A net frame hooks down over two of these, one on each side wall of a boat's chute.

- Datum: the outer face of the wall, which is 1.2 mm sheet with a 4.5 mm hole.
- The frame's side is a 2 mm plate whose inner face stands 10 mm off the wall. Its hook has a slot 7.6 mm wide, open downward.
- Load: at worst half a full net, 49 N downward.
- The frame should keep the two walls from spreading or closing, yet come off by hand, under water and unseen.
- Harbour water all day.
- 400 a year.

The hook needs a groove to sit in, with a stop on each side of it, so the natural form is a turned spool. I make it from 16 mm aluminium 6061-T6 bar, 15 mm long, and anodise it for salt water.

The neck is 7 mm across in a 7.6 mm slot, and 3.2 mm wide with its middle 11 mm off the wall. The 2 mm plate thus has 0.6 mm of play on each side. Shoulder and head hold the plate between them, which ties the walls together. Chamfers of 0.8 mm guide the hook in by feel.

An M4 thread runs through the middle for a screw from inside the wall. At 11 mm out, 49 N tips the pin with 0.54 N m. The shoulder takes this on a radius of 7.7 mm inside its chamfer, so the screw sees only about 70 N.

The part in OpenSCAD (millimetres):

```openscad
// Lug pin.

$fn = 96;

CHUTE_W = 236;
FRAME_W = 260;
FRAME_T = 2;
LUG_D = 16;
LUG_L = 15;
LUG_NECK = [7, 3.2];
LUG_LEAD_IN = 0.8;
LUG_NECK_Z = (FRAME_W - FRAME_T - CHUTE_W) / 2;

neck = LUG_NECK[0];
width = LUG_NECK[1];
bore = 4;
edge = 0.3;

module pin() {  // its shoulder is screwed to the chute's wall at z = 0
    r = LUG_D / 2;
    low = LUG_NECK_Z - width / 2;
    high = LUG_NECK_Z + width / 2;

    rotate_extrude()
        polygon([
            [bore / 2, 0],
            [r - edge, 0],
            [r, edge],
            [r, low - LUG_LEAD_IN],
            [r - LUG_LEAD_IN, low],
            [neck / 2, low],
            [neck / 2, high],
            [r - LUG_LEAD_IN, high],
            [r, high + LUG_LEAD_IN],
            [r, LUG_L - edge],
            [r - edge, LUG_L],
            [bore / 2, LUG_L],
        ]);
}

pin();
```
